When a small linear axis overruns, its carriage needs a soft stop at each end of the beam. Design that stop.

- It backs on to an aluminium end wall, 5 mm thick, with two 3.2 mm through-holes 9 mm apart, on a line 4 mm above the floor of the beam's channel. Behind the wall 4 mm is free.
- The channel is 21 mm wide. Belt teeth run 12 mm above its floor.
- The carriage strikes with a flat aluminium end, 19.8 mm wide, solid from 1 to 7 mm above the floor.
- In normal work the carriage comes to 15 mm from the wall and must not touch the stop.
- At 8 mm from the wall other parts collide, so it must be at rest before that.
- Energy: 7.8 J, from a load of 15 kg and a carriage of about 0.6 kg at 1 m/s, as an emergency.
- Fitted by hand, without loose parts. 3,000 a year.

The stop has to fit between 15 and 8 mm from the wall. I make it 14 long: 1 clear of normal work, and 6 of squeeze before anything else collides.

Taking 7.8 J in 6 mm needs a mean force of 7.8 / 0.006 = 1,300 N. On the section of 18 × 7 mm that is about 10 MPa. In a TPU of 95 Shore A, I estimate that a stop 12.5 long needs 5.6 to 6.9 mm of squeeze. It has 4.5, so it falls short by 1.1 to 2.4 mm, and other parts collide before the carriage is at rest. At 14 long the same TPU needs 5.9 to 7.3 and has 6, which is still too little. So I choose a harder TPU, 55 Shore D, which I take to be twice as stiff. That divides the squeeze by the root of 2, to 4.2 to 5.2 mm, and leaves at least 0.8. The length is needed too: at 12.5 this TPU would use up to 4.9 of its 4.5. At 5.2 the block's 18 × 7 × 14 = 1,764 mm³ fills the channel to 1,764 / (8.8 × 21) = 9.5 mm on average, below the belt at 12. The barbs are 3.6 mm and not 4, so that they still go in by hand in the harder TPU, but that halves their grip on the holes' edges. The force peaks at about 2 × 7.8 / 0.0042 = 3,700 N. All this must be tested on the real wall: the squeeze, the wall itself, whether the block bows up into the belt, and the fitting by hand.

The block stands 0.5 above the channel's floor and covers the full height of the carriage's solid end. There is 4.5 mm above it to bulge into before it reaches the belt.

Two 3 mm pegs are moulded on, with 3.6 mm barbs that snap through the wall's holes and stay within 2 mm behind it. The mould parts through the middle of the pegs, so a plain two-plate tool with half a degree of draft each way is enough.

The model, in FreeCAD:

```python
"""Buffer. x = 0 is the face on the end wall, and z = 0 is the line of the wall's holes, 4 mm above the channel's floor; two barbed pegs snap through the wall, which is BLOCK_WEB thick."""

import math

import FreeCAD as App
import Part
from FreeCAD import Vector

SIDES = (-1, 1)
DRAFT = 0.5  # degrees, on mouldings
BLOCK_WEB = 5
PEG_D = 3
BUFFER_L = 14  # in TPU of 55 Shore D
BUFFER_W = 18
BUFFER_H = 7
BUFFER_R = 1
BUFFER_PEG_Y, BARB_D, BARB_L = 4.5, 3.6, 2


def outline(z):
    """The buffer's rounded outline at height z, drawn in by the draft."""
    r = BUFFER_R - z * math.tan(math.radians(DRAFT))
    x0, x1 = BUFFER_R - BUFFER_L, -BUFFER_R
    y = BUFFER_W / 2 - BUFFER_R
    centres = [(x1, y), (x0, y), (x0, -y), (x1, -y)]
    arcs = [
        Part.makeCircle(r, Vector(cx, cy, z), Vector(0, 0, 1), 90 * i, 90 * (i + 1))
        for i, (cx, cy) in enumerate(centres)
    ]
    edges = []
    for i, arc in enumerate(arcs):
        edges.append(Part.makeLine(arcs[i - 1].Vertexes[-1].Point, arc.Vertexes[0].Point))
        edges.append(arc)
    return Part.Wire(edges)


upper = Part.makeLoft([outline(0), outline(BUFFER_H / 2)], True, True)
lower = upper.mirror(Vector(0, 0, 0), Vector(0, 0, 1))
buffer = upper.fuse(lower).removeSplitter()

for side in SIDES:
    y = side * BUFFER_PEG_Y
    points = [
        (-BUFFER_R, 0),
        (BLOCK_WEB + BARB_L, 0),
        (BLOCK_WEB + BARB_L, PEG_D / 3),
        (BLOCK_WEB, BARB_D / 2),
        (BLOCK_WEB, PEG_D / 2),
        (-BUFFER_R, PEG_D / 2),
    ]
    profile = Part.makePolygon([Vector(px, y + py, 0) for px, py in points + points[:1]])
    peg = Part.Face(profile).revolve(Vector(0, y, 0), Vector(1, 0, 0), 360)
    buffer = buffer.fuse(peg)

result = buffer.removeSplitter()
Part.show(result)
```
